At each side of the robot's chest frame, two uprights stand on the floor plate, and each is held by a single M5 screw from below. Something has to fill the space between their feet, so that they can't turn on those screws or lean toward each other.

Take the middle of that space, on the floor's top face, as datum. The uprights' facing sides are flat and lie 38 mm ahead and 38 mm behind. Both uprights are 14 mm wide across the robot, centred on the screw line. The floor has countersunk M5 screws on the same line at 24 mm ahead and behind, whose ends stand 10 mm above it.

When someone pushes the robot, an upright leans on your piece with up to 3.5 N m. Indoor use, 4 pieces a year.

This is a spacer whose two end faces do the work. They must be flat, square and 76 mm apart, so that each upright's foot bears across its full width and can't turn.

I saw it from 14 mm square 6061 bar, 1 mm too long, and mill both ends to length, because a saw alone doesn't surely leave them flat and square. That width matches the uprights, so the frame's side stays flush, and it leaves 4.5 mm of metal beside each M5 thread. The load is small: if the upper half of the end face takes it, 10.5 mm above the floor on average, 3.5 N m is 333 N, or 3.4 MPa on that half.

Two M5 holes, 24 mm either side of the middle, are tapped right through. The screws enter 10 of the 14 mm, so they can't bottom. A jig drills both, because an error there would push the bar against one upright and off the other. Tumbling takes off the burrs.

CAD program (FreeCAD, mm):

```python
"""Side sill."""

import FreeCAD as App
import Part
from FreeCAD import Vector

CAGE_FRONT = -62
CAGE_BACK = 53
BAR = 14
REAR_BAR = 25
GAP = CAGE_BACK - REAR_BAR - CAGE_FRONT - BAR
SILL_Y = 24

sill = Part.makeBox(BAR, GAP, BAR, Vector(-BAR / 2, -GAP / 2, 0))
holes = [Part.makeCylinder(5 / 2, BAR, Vector(0, y, 0)) for y in (-SILL_Y, SILL_Y)]

result = sill.cut(holes)
Part.show(result)
```
